- Tells an inductive switch that a gripper jaw is closed or open. The same part must do either job.
- Datum: axis of an M3 x 16 setting screw, at the jaw's outer end.
- Jaw groove: 8 mm wide, round bottom R4 about the axis, 15.5 mm long, open toward the switch.
- A spring, 5 mm outside and 6 mm long as fitted, pushes outward from the groove's inner end.
- An M3 grub screw presses from the side, 5.5 mm from the outer end.
- Switch: 8 mm across, senses steel up to 2 mm away; face 6.5 mm above the axis, centre 2.2 mm inside the jaw's end when closed.
- Housing clearance: 8.6 mm wide up to 4.4 mm above the axis, then 5.4 mm wide.
- The jaw travels 8 mm outward; the switching point should adjust by about 2 mm either way.
- 2,000 a year.

An inductive switch needs steel in front of it, and the forces are small, so free-cutting steel is enough. The dog is milled from square bar and nickel plated.

A foot 5 mm wide and 4 mm long rises 6 mm above the axis and passes 0.5 mm below the switch. The rest stops at 4 mm, which leaves 2.5 mm, too far for a switch that senses up to 2 mm.

The foot is at one end only. Facing outward, it lies under the switch's centre for the first 1.8 mm of the stroke and signals "closed". Turned end for end, it arrives for the last 0.7 mm and signals "open". Both ends therefore have the same 6 mm counterbore, 4 mm deep, for either screw head or spring.

At 13.5 mm long, the dog can move 2 mm inward in its groove. It is 7.9 mm wide, so it slides freely until the side screw locks it.

The part in build123d (millimetres):

```python
"""Trip dog. Its origin is the screw's axis in the end with the foot; the foot, which trips the switch, points along Y."""

from build123d import *

LEAD = 0.3  # chamfer at mouths and edges
DOG_GROOVE = 8
DOG_LENGTH = 13.5
DOG_WIDTH, DOG_HEEL = DOG_GROOVE - 0.1, 4  # behind the foot it lies out of the switch's range
DOG_FOOT, DOG_FOOT_WIDTH, DOG_FOOT_LENGTH = 6, 5, 4
DOG_HOLE = 3.4
DOG_COUNTERBORE, DOG_COUNTERBORE_DEPTH = 6, 4  # at both ends, for the screw's head and the spring
UNDER = (Align.CENTER, Align.CENTER, Align.MAX)


def facing(point, normal):
    """A place on a face, with its Z out of the metal."""
    return Plane(origin=point, z_dir=normal).location


def mouth(d, lead=LEAD, depth=None):
    Cone(d / 2, d / 2 + lead, depth or lead, align=UNDER, mode=Mode.SUBTRACT)


def bored(d, depth, lead=0):
    """A flat-bottomed hole at the current places."""
    Cylinder(d / 2, depth, align=UNDER, mode=Mode.SUBTRACT)
    if lead:
        mouth(d, lead)


with BuildPart() as dog:
    with BuildSketch():
        Circle(DOG_WIDTH / 2)
        Rectangle(DOG_WIDTH, DOG_HEEL, align=(Align.CENTER, Align.MIN))
    extrude(amount=-DOG_LENGTH)
    chamfer([e for e in dog.edges().filter_by(Plane.XY) if e.center().Y < DOG_HEEL - LEAD], LEAD)
    Box(DOG_FOOT_WIDTH, DOG_FOOT, DOG_FOOT_LENGTH, align=(Align.CENTER, Align.MIN, Align.MAX))
    bored(DOG_HOLE, DOG_LENGTH)
    with Locations(facing((0, 0, 0), (0, 0, 1)), facing((0, 0, -DOG_LENGTH), (0, 0, -1))):
        bored(DOG_COUNTERBORE, DOG_COUNTERBORE_DEPTH, LEAD / 2)

result = dog.part
```
